- Presses a rubber bellows' flange against a mower's housing, so that no hose water enters round the cutter.
- Datum: the housing's flat roof, seen from below, on the cutter's axis.
- The flange is 2 mm thick and 60 mm in outer radius. It needs an even squeeze of about a fifth, and pushes back all round.
- The bellows is fitted first; its folds, 109 mm across, must pass through this part.
- Six blind bosses in the roof take 2.9 mm screws, on a 132 mm circle at every 60 degrees.
- The roof is flat to 72.4 mm radius, where the rounded corner to the well's wall begins. 30 mm below the roof is free.
- Wet clippings collect here.
- One for each mower, 30,000 a year.

An even squeeze must not depend on how hard someone turns six screws. So the ring seats solidly on the roof, and a recess 1.6 mm deep sets what is left of the 2 mm flange. The recess reaches 60.6 mm radius, just clear of the flange's edge.

The bore is 111 mm, which lets the folds through with 1 mm a side. The outside is 144 mm, all that the flat roof offers.

Between screws the ring spans 66 mm and would bow away from the rubber. Two round ribs, reaching 9 mm below the roof, stiffen the 3 mm plate. They stand on both sides of the screw circle, 8 mm apart, with room for the heads.

I mould it in PP-GF30: stiff, untroubled by wet grass, and formed complete with its ribs and holes in one shot.

The part in build123d (millimetres):

```python
"""Bellows clamp. It passes over the folds and seats on the well's roof, at z = 0; two ribs keep it flat between its screws."""

import math
from build123d import *

SMALL = (2.9, 2.3, 3.4, 6)
ROOT_R = 1
FLANGE_R, FLANGE_T, SQUEEZE = 60, 2, 0.8                    # the bellows' top flange, and what its clamp leaves of rubber's thickness
CLAMP_D, CLAMP_T, CLAMP_SCREWS = (111, 144), 3, [polar(66, a) for a in range(0, 360, 60)]
CUT = Mode.SUBTRACT


def polar(r, degrees, at=(0, 0)):
    return at[0] + r * math.cos(math.radians(degrees)), at[1] + r * math.sin(math.radians(degrees))


def outline(*runs):
    """A closed flat face: a list of points is a curve through them, a single point a corner."""
    edges, last, first = [], None, None
    for run in runs:
        points = [Vector(p) for p in (run if isinstance(run, list) else [run])]
        first = points[0] if first is None else first
        if last is not None and (last - points[0]).length > 1e-6:
            edges.append(Edge.make_line(last, points[0]))
        if len(points) > 1:
            edges.append(Edge.make_spline(points))
        last = points[-1]
    if (last - first).length > 1e-6:
        edges.append(Edge.make_line(last, first))
    return Face(Wire(edges))


def turned(*points):
    """A body of revolution about z through (radius, z); a third number rounds that corner."""
    profile = outline(*(p if isinstance(p, list) else p[:2] for p in points))
    for r, z, radius in (p for p in points if isinstance(p, tuple) and p[2:]):
        profile = profile.fillet_2d(radius, [profile.vertices().sort_by_distance((r, z))[0]])
    return Solid.revolve(Plane.XZ * profile, 360, Axis.Z)


def cone(at, d0, d1, z0, z1):
    plane = Plane((at[0], at[1], z0))
    return Solid.make_cylinder(d0 / 2, z1 - z0, plane) if d0 == d1 else Solid.make_cone(d0 / 2, d1 / 2, z1 - z0, plane)


def hole(at, d, z0, z1):
    return cone(at, d, d, min(z0, z1), max(z0, z1))


bore, r, step, gap = CLAMP_D[0] / 2, CLAMP_D[1] / 2, FLANGE_R + 0.6, SQUEEZE * FLANGE_T
with BuildPart() as clamp:
    add(turned((bore, -gap), (step, -gap), (step, 0), (r, 0), (r - 0.15, -9), (r - 1.75, -9), (r - 1.85, -CLAMP_T, ROOT_R), (step + 1.35, -CLAMP_T, ROOT_R), (step + 1.25, -9), (step - 0.5, -9),
               (step - 0.6, -gap - 2.6, ROOT_R), (bore, -gap - 2.6)))
    add([hole(p, SMALL[2], -CLAMP_T, 0) for p in CLAMP_SCREWS], mode=CUT)

result = clamp.part
```
